A robot's cabinet has a low deck for bins in front and a raised part for the arm behind. Close the upright face between them with a panel that an electrician can take off.

Datum: the cabinet's centreline and the underside of the low deck, which is 4 mm thick.
- Two frame posts carry M4 threads 230 mm out, at 24 and 64 mm height. Their front faces are 1.5 mm behind the front ends of the side skins.
- The side skins' inner faces are 273.5 mm out; their upper edge is at 109 mm.
- The deck's rear edge stops 0.5 mm in front of the skins' ends.
- Frame rails lie directly below the datum.
- The arm's plate starts level with the posts' front faces. It lies at 96 to 116 mm height and reaches from skin to skin.

Nothing loads the panel but a hand or a nudged bin. 60 a year.

The 1.5 mm between the posts' faces and the skins' ends sets the thickness: a flat 1.5 mm sheet screwed to the posts finishes flush with the skins.

It is 545.8 mm wide, which leaves 0.6 mm to each skin for the coating and for easy removal. The lower edge stops 0.6 mm above the rails, behind the deck's edge, so no open joint shows from above. The upper edge is level with the skins at 109 mm and covers most of the arm plate's front edge.

Four M4 screws in 4.5 mm holes hold it. They all face forward, so the panel lifts out once they are removed. Posts 460 mm apart would not back it well alone: a hand's 100 N in the middle of the 420 mm between them would bow the flat sheet by 6 mm, even with its ends clamped. But the arm plate's front edge lies right behind its upper 13 mm over the whole width. Lower down the sheet still gives a few millimetres under a hard push and springs back, so it needs no folded edges.

Laser-cut DC01, powder-coated to match the skins, with no bending at all.

CAD program (CadQuery, mm):

```python
"""Step panel. z is height above the ground: the brief's datum, the underside of the low deck, lies at z = 706.
x = 0 is the cabinet's centreline; y points to the rear, and the side skins' front ends lie at y = 230."""

import cadquery as cq

CLEAR = {2.5: 2.9, 3: 3.4, 4: 4.5, 5: 5.5, 6: 6.6, 8: 9, 10: 11}
CAB_W = 550
SKIN_T = 1.5
DECK_Z = 706
STEP_Y = 230
STEP_TOP = 815
FRAME_X = 230
STEP_SCREWS = (730, 770)


def both(value):
    return (-value, value)


INSIDE_X = CAB_W / 2 - SKIN_T

step_screws = [(x, z) for x in both(FRAME_X) for z in STEP_SCREWS]

panel = (
    cq.Workplane("XY", origin=(0, STEP_Y, DECK_Z + 0.6))
    .box(2 * (INSIDE_X - 0.6), SKIN_T, STEP_TOP - DECK_Z - 0.6, centered=(True, False, False))
    .copyWorkplane(cq.Workplane("XZ", origin=(0, STEP_Y, 0)))
    .pushPoints(step_screws)
    .hole(CLEAR[4], SKIN_T)
)

result = panel
```
